Each swinging blade of a rotary mower needs a pivot under its carrier, the arm that whirls it round. 400 a year, and depots will replace them as they wear.

Datum: the carrier's underside. The carrier is 8 mm thick, with a reamed 18 mm hole at the pivot. The blade is 5 mm thick with an eye of 26.3 mm; it lies just under the carrier and must always swing freely. The cutting plane is 19.5 mm below the datum, and whatever holds the pivot must stay above it.

At full speed the blade pulls sideways with 7.5 kN. It also knocks back and forth when it hits stumps, with sand in the joint.

A bolt in a clearance hole would hold 7.5 kN by friction alone, and shift once it loosened. So the bush itself carries the load, and an M12 bolt through its 12.5 mm bore only clamps.

A pilot of 17.85 mm reaches up into the carrier's hole. Its ring of steel has 127 mm², so 7.5 kN shears it with 59 MPa. It stops 0.5 mm below the carrier's top, which lets the nut press on the carrier and not on the bush.

Below the carrier comes the bearing for the blade, 26 mm in diameter and 5.5 mm long. That is 0.5 mm more than the blade's thickness, so tightening the bolt cannot jam it. A 40 mm flange, 5 mm thick, holds the blade up. Flange and a 7.5 mm bolt head end 1.5 mm above the cutting plane.

It is turned from 16MnCr5 and case hardened: a hard skin against sand, over a core that takes knocks.

The model, in CadQuery:

```python
"""Blade bush, pilot up. z = 0 is the flange's upper face; the carrier's underside lies at z = 5.5."""

import cadquery as cq

BLADE_BUSH = (26, 5.5, 40, 5, 12.5)
BLADE_PILOT, BLADE_PILOT_PLAY = 18, 0.15  # the bush reaches through the carrier and takes the blade's 7.5 kN; its bolt only clamps
CARRIER_T = 8


def turned(profile):
    """A round piece about z, from its half section (r, z)."""
    return cq.Workplane("XZ").polyline(profile).close().revolve(360, (0, 0, 0), (0, 1, 0))


def hat_profile(d, length, flange):
    return [(d / 2 - 0.3, length), (d / 2, length - 0.3), (d / 2, 0), (flange / 2, 0)]


def blade_bush_profile():
    """Pilot, barrel and flange; the pilot stops 0.5 short of the carrier's top."""
    d, length, flange, _, _ = BLADE_BUSH
    r, end = (BLADE_PILOT - BLADE_PILOT_PLAY) / 2, length + CARRIER_T - 0.5
    return [(r - 0.5, end), (r, end - 0.5), (r, length), *hat_profile(d, length, flange)]


_, _, flange, t, bore = BLADE_BUSH
profile = blade_bush_profile()

result = turned([(bore / 2, profile[0][1]), *profile, (flange / 2, -t), (bore / 2, -t)])
```
